Two posts carry the front of an instrument rack on a field vehicle. Heights are above the ground.

- Below, each post stands against the front of an upright steel tube, 40 mm square, that has through-holes for M8 bolts at heights 618 and 695.
- Above, it meets the front rail of the rack, an aluminium profile with an 8 mm slot at height 1,310. The rail's front face is in the same plane as the tube's.
- The rack must come off with its posts' upper screws alone.
- Each post carries 300 N down on rough ground, with 150 N in any level direction at the rail.
- The posts stand in view of forward-looking sensors, so keep them slim.
- Rain, dust, vibration. 60 pieces a year.

The level force sets the section. From the rail to the upper bolt is 615 mm, so 150 N bends the post with 92 N m. Fore and aft, the bolt hole cuts the two stressed walls, and a 30 x 30 x 2 mm tube, with its rounded corners, sees about 86 MPa there. The worst direction is some 27 degrees off that, where a corner sees about 95 MPa. That is about two fifths of what S235 bears, and at 30 mm the tube stays slim.

Three cross holes of 14.2 mm lie 20, 97 and 712 mm from the foot, to meet the two bolts and the rail's slot. They take sleeves, so that full M8 tension doesn't flatten the walls and vibration can't work the joints loose. Two bolts below fix the post upright; a single screw above lets the rack go.

The tube is sawn to 774 mm, which leaves 62 mm above the rail's middle. All three holes run the same way, so one jig drills them.

CAD program (build123d, mm):

```python
"""Front post. Its origin is the middle of its foot, 598 mm above the ground; y points forward."""

from build123d import *

HOOP_BOLT_Z = (618, 695)
RACK_Z = 1310
MAST_TOP = 1372
FRONT_POST, FRONT_POST_FOOT = (30, 30, 2), 598
UP = (0, 0, 1)
RIGHT = (1, 0, 0)
FORE = (0, 1, 0)
ON_BASE = (Align.CENTER, Align.CENTER, Align.MIN)
CRUSH = {5: 8, 6: 12, 8: 14}  # where a screw crosses a hollow section, a sleeve of this diameter keeps the walls apart
CRUSH_HOLE = {d: round(outside + 0.2, 1) for d, outside in CRUSH.items()}


def at(x, y, z, way=UP, along=None):
    """A place whose z axis points the given way."""
    along = along or (RIGHT if abs(way[0]) < 0.9 else FORE)
    return Location(Plane((x, y, z), x_dir=along, z_dir=way))


def rods(d, length, *places, mode=Mode.ADD):
    """Round bosses that rise from the places."""
    with Locations(*places):
        Cylinder(d / 2, length, align=ON_BASE, mode=mode)


def holes(d, depth, *places):
    """Holes that sink from the places."""
    rods(d, depth, *(p * Pos(0, 0, -depth) for p in places), mode=Mode.SUBTRACT)


def cross_holes(d, way, *heights):
    """Holes right across a bar that stands along z."""
    holes(d, 100, *(at(0, 0, z, way) * Pos(0, 0, 50) for z in heights))


def box_section(w, h, wall):
    with BuildSketch() as sketch:
        RectangleRounded(w, h, 2 * wall)
        RectangleRounded(w - 2 * wall, h - 2 * wall, wall, mode=Mode.SUBTRACT)
    return sketch.sketch


with BuildPart() as post:
    extrude(box_section(*FRONT_POST), amount=MAST_TOP - FRONT_POST_FOOT)
    cross_holes(CRUSH_HOLE[8], FORE, *(z - FRONT_POST_FOOT for z in (*HOOP_BOLT_Z, RACK_Z)))

result = post.part
```
